- Joins a servo motor to a brake's front flange and encloses the brake. Datum: the flange's rear face and the shaft's axis, z to the rear, x across, y up.
- Flange: 100 mm square, 80 g6 pilot 5 mm long, M5 threads at (±12, ±44), 4 mm dowel at (−45, −12). It is bolted down from behind by M6 screws with 10 mm heads, on a 100 mm circle at 45°.
- Inside: magnet 79.4 mm across to z = 47.25; clamp ring sweeping 41 mm, z = 49 to 61.
- Clamp screw at z = 55, y = 13.5, reached from −x; the hole takes an M12 × 1.5 plug.
- Motor: face at z = 65, 80 mm spigot, M6 on the same circle; 8 kg, centre 100 mm behind.
- On top, y = 50: terminal box, M4 at (x −18, z 6) and (18, 52); sensor bracket, M3 at x ±6.5, z 23. A 12 mm wide flag rises at z = 7 to 18, two wires at z = 38.
- Coolant splash. 1,500 a year.

The M6 heads need open corners behind the flange, while the magnet needs an 80 mm bore. Corner scallops 42.5 mm long give both. The wall between scallop and bore is 3.6 mm at its thinnest, and the heads clear it by 1.3 mm.

Cut from solid, the housing would turn more than half the block into chips, so I cast the part in sand with one core and 1° of draft, and leave the scallops as cast. Grey iron is cheap, and it takes the motor's 13 N·m and the M6 threads easily. The upper scallops curl outward to make a pad 64 mm wide for the box.

The ends are turned. The front bore is 48 mm deep, a 46 mm bore clears the clamp ring, and an 80 mm recess, 3.5 mm deep, takes the motor. The M5 screws run the full length, with heads sunk 7 mm. A 15 mm wide window in the pad passes the flag, and a 6 mm slot behind it passes the wires.

The model, in CadQuery:

```python
"""Housing. z = 0 is the face that bears on the front flange.

ACCESS_X, FLAG_WAY_X, LEAD_X, BOX_X and BRACKET_X are measured from that flange's mounting face, at z = -15.
"""

import math
import cadquery as cq

SQUARE = 100  # across the flats of both flanges
CORNER_D = 130
LENGTH = 80  # from mounting face to mounting face
BOLT_CIRCLE = 100  # servo flange IEC 60072 FF100, at both ends
SPIGOT_D = 80  # the motor's spigot; its recess is bored to H7
EDGE = 0.5  # lead-in chamfers
BREAK = 0.4  # on the flanges' outlines
POINT = 140  # drill point
THREADS = {3: (0.5, 2.5), 4: (0.7, 3.3), 5: (0.8, 4.2), 6: (1, 5), 12: (1.5, 10.5), 16: (1.5, 14.5)}  # pitch, tap drill
CLEAR = {3: 3.4, 4: 4.5, 5: 5.5}  # clearance holes
FLANGE_T = 15
PILOT_H = 5
DOWEL_AT = (-45, -12)
FLANGE_SCREWS = [(x, y) for x in (-12, 12) for y in (-44, 44)]  # M5, from the rear
HOUSING_L = LENGTH - FLANGE_T
WAIST_L = 42.5
SCALLOP_AT, SCALLOP_R = 27, 14  # from the axis to the scallops' floors, half way along the waist
SCALLOP_DRAFT = 1  # they are cast to size
SCALLOP_EDGE_R = 4
SCALLOP_RUN_OUT = 0.5  # the rounded edges end this far outside the flats
SCALLOP_END_R = 3
PAD_HALF, PAD_R = 32, 8.5  # the upper scallops curl out under the box
BORE_D, BORE_L = 80, 48
REAR_BORE_D = 46
RECESS_H = 3.5  # takes the motor's spigot
MOTOR_TAP = (12, 16)  # M6
SINK_D, SINK_H = 9, 7  # for the heads of the flange screws
DOWEL_HOLE, DOWEL_HOLE_H = 4.1, 7
ACCESS_X, ACCESS_UP = 70, 13.5  # M12 x 1.5, the way to the clamp screw
ACCESS_TAP, ACCESS_DEPTH = 11, 38  # the plug's thread ends short of the motor's recess
ACCESS_SPOT_D, ACCESS_SPOT_H, ACCESS_SINK_D = 17, 0.7, 13
FLAG_WAY_X, FLAG_WAY_L, FLAG_WAY_W = 20.5, 14.5, 15  # window in the pad, for the switching flag and a feeler gauge
LEAD_SLOT_W, LEAD_SLOT_PAST = 6, 3.5  # it runs on as a slot, along which the coil's leads slide while the housing goes on
BOX_TAP = (8, 10.5)
BRACKET_TAP = (6, 8)
FRICTION_X = FLANGE_T + PILOT_H
AIR_GAP = 0.25
LINING_T = 2
WEB_T = 3
ROTOR_T = WEB_T + 2 * LINING_T
ARMATURE_X = FRICTION_X + ROTOR_T
ARMATURE_T = 6
POLE_X = ARMATURE_X + ARMATURE_T + AIR_GAP
LEAD_Z = 19.5
LEAD_X = POLE_X + LEAD_Z
BOX_X = 44
POST_X = 23
WELL_Y = 18
WELLS = [(-POST_X, -WELL_Y), (POST_X, WELL_Y)]
BRACKET_X = 30
BRACKET_HOLES = [(8, y) for y in (-6.5, 6.5)]


def polar(r, angle):
    return r * math.cos(math.radians(angle)), r * math.sin(math.radians(angle))


MOUNT_HOLES = [polar(BOLT_CIRCLE / 2, a) for a in range(45, 360, 90)]


def turned(*points):
    """A solid of revolution about z, through (diameter, z) points."""
    profile = cq.Workplane("XZ").polyline([(d / 2, z) for d, z in points]).close()
    return profile.revolve(360, (0, 0, 0), (0, 1, 0)).val()


def drilled(d, depth, mouth=None, mouth_depth=0):
    """A blind hole down from z = 0, with its drill point; the first part may be tapped or reamed to a larger size."""
    tip = depth + d / 2 / math.tan(math.radians(POINT / 2))
    top = [(mouth, 0), (mouth, -mouth_depth), (d, -mouth_depth)] if mouth else [(d, 0)]
    return turned((0, 0), *top, (d, -depth), (0, -tip))


def tapped(size, depths):
    return drilled(THREADS[size][1], depths[1], size, depths[0])


def facing(origin, normal):
    """The place of a hole or screw on a face that looks along normal."""
    return cq.Location(cq.Plane(origin=origin, normal=normal))


def flange_blank(length):
    return (
        cq.Workplane()
        .rect(SQUARE, SQUARE)
        .extrude(length)
        .intersect(cq.Workplane().circle(CORNER_D / 2).extrude(length))
    )


def waist_growth(z):
    """The metal that the draft adds to the scallops' walls at z."""
    return (z - WAIST_L / 2) * math.tan(math.radians(SCALLOP_DRAFT))


def waist_outline(z):
    """The housing between its flanges: a cross, whose upper arm widens into the pad for the box."""
    grow, turn = waist_growth(z), SCALLOP_AT + SCALLOP_R
    a, pad, out = SCALLOP_AT + grow, PAD_HALF + grow, SQUARE / 2 + SCALLOP_RUN_OUT + grow
    lip = turn + math.sqrt((PAD_R - grow) ** 2 - (SCALLOP_AT + PAD_R - pad) ** 2)
    wire = (
        cq.Workplane(origin=(0, 0, z))
        .moveTo(-pad, out + SCALLOP_END_R)
        .lineTo(pad, out + SCALLOP_END_R)
        .lineTo(pad, lip)
        .radiusArc((a, turn), grow - PAD_R)
        .radiusArc((turn, a), grow - SCALLOP_R)
        .lineTo(out, a)
        .lineTo(out, -a)
        .lineTo(turn, -a)
        .radiusArc((a, -turn), grow - SCALLOP_R)
        .lineTo(a, -out)
        .lineTo(-a, -out)
        .lineTo(-a, -turn)
        .radiusArc((-turn, -a), grow - SCALLOP_R)
        .lineTo(-out, -a)
        .lineTo(-out, a)
        .lineTo(-turn, a)
        .radiusArc((-a, turn), grow - SCALLOP_R)
        .radiusArc((-pad, lip), grow - PAD_R)
        .close()
        .val()
    )
    cross = cq.Face.makeFromWires(wire)
    cross = cross.fillet2D(
        SCALLOP_EDGE_R,
        [v for v in cross.Vertices() if math.dist(sorted((abs(v.X), abs(v.Y))), (a, out)) < 1e-6],
    )
    cross = cross.fillet2D(EDGE, [v for v in cross.Vertices() if abs(abs(v.X) - pad) < 1e-6])
    return cross.outerWire()


def waist_and_block(front, rear):
    """The cast scallops, ending in a block that is wider than the housing."""
    waist = cq.Solid.makeLoft([waist_outline(front), waist_outline(WAIST_L)], True)
    body = (
        cq.Workplane(origin=(0, 0, WAIST_L))
        .box(CORNER_D, CORNER_D, rear - WAIST_L, centered=(True, True, False))
        .union(waist)
    )
    ledge = body.faces("|Z").faces(">Z[1]").val()
    return body.newObject(ledge.innerWires()[0].Edges()).fillet(SCALLOP_END_R)


def pad_window(depth):
    """Seen from above, with x along the shaft from the mounting face."""
    plane = cq.Plane(origin=(0, SQUARE / 2, -FLANGE_T), xDir=(0, 0, 1), normal=(0, 1, 0))
    slot_l = LEAD_X - FLAG_WAY_X
    slot = (
        cq.Workplane(plane)
        .center(LEAD_X + LEAD_SLOT_PAST - slot_l / 2, 0)
        .slot2D(slot_l, LEAD_SLOT_W)
        .extrude(-depth)
    )
    corner = (LEAD_SLOT_W / 2, FLAG_WAY_X + FLAG_WAY_L - FLANGE_T)
    return (
        cq.Workplane(plane)
        .center(FLAG_WAY_X + FLAG_WAY_L / 2, 0)
        .rect(FLAG_WAY_L, FLAG_WAY_W)
        .extrude(-depth)
        .edges("|Y")
        .fillet(LEAD_SLOT_W / 2)
        .union(slot)
        .edges("|Y")
        .filter(lambda e: math.dist((abs(e.Center().x), e.Center().z), corner) < 1e-4)
        .fillet(1)
    )


top, side = SQUARE / 2, -SQUARE / 2
housing = (
    waist_and_block(0, HOUSING_L)
    .intersect(flange_blank(HOUSING_L))
    .faces(">Z")
    .edges()
    .chamfer(BREAK)
)

# room for the brake, for the clamp ring and for the motor's spigot
housing = housing.cut(
    turned(
        (0, 0),
        (BORE_D + 2 * EDGE, 0),
        (BORE_D, EDGE),
        (BORE_D, BORE_L),
        (REAR_BORE_D, BORE_L),
        (REAR_BORE_D, HOUSING_L - RECESS_H),
        (SPIGOT_D, HOUSING_L - RECESS_H),
        (SPIGOT_D, HOUSING_L - EDGE),
        (SPIGOT_D + 2 * EDGE, HOUSING_L),
        (0, HOUSING_L),
    )
)
for x, y in MOUNT_HOLES:
    housing = housing.cut(tapped(6, MOTOR_TAP).moved(cq.Location((x, y, HOUSING_L))))
housing = (
    housing.faces(">Z")
    .workplane(origin=(0, 0, HOUSING_L))
    .pushPoints(FLANGE_SCREWS)
    .cboreHole(CLEAR[5], SINK_D, SINK_H)
)
housing = housing.cut(drilled(DOWEL_HOLE, DOWEL_HOLE_H).moved(facing((*DOWEL_AT, 0), (0, 0, -1))))

# access hole
access = facing((side, ACCESS_UP, ACCESS_X - FLANGE_T), (-1, 0, 0))
access_sink = turned(
    (0, 0),
    (ACCESS_SPOT_D, 0),
    (ACCESS_SPOT_D, -ACCESS_SPOT_H),
    (ACCESS_SINK_D, -ACCESS_SPOT_H),
    (0, -ACCESS_SPOT_H - ACCESS_SINK_D / 2),
)
housing = housing.cut(tapped(12, (ACCESS_TAP, ACCESS_DEPTH)).moved(access)).cut(access_sink.moved(access))

# the pad under the box
housing = housing.cut(pad_window(top / 2))
for x, y in WELLS:
    housing = housing.cut(tapped(4, BOX_TAP).moved(facing((y, top, BOX_X + x - FLANGE_T), (0, 1, 0))))
for x, y in BRACKET_HOLES:
    housing = housing.cut(tapped(3, BRACKET_TAP).moved(facing((y, top, BRACKET_X + x - FLANGE_T), (0, 1, 0))))

result = housing
```
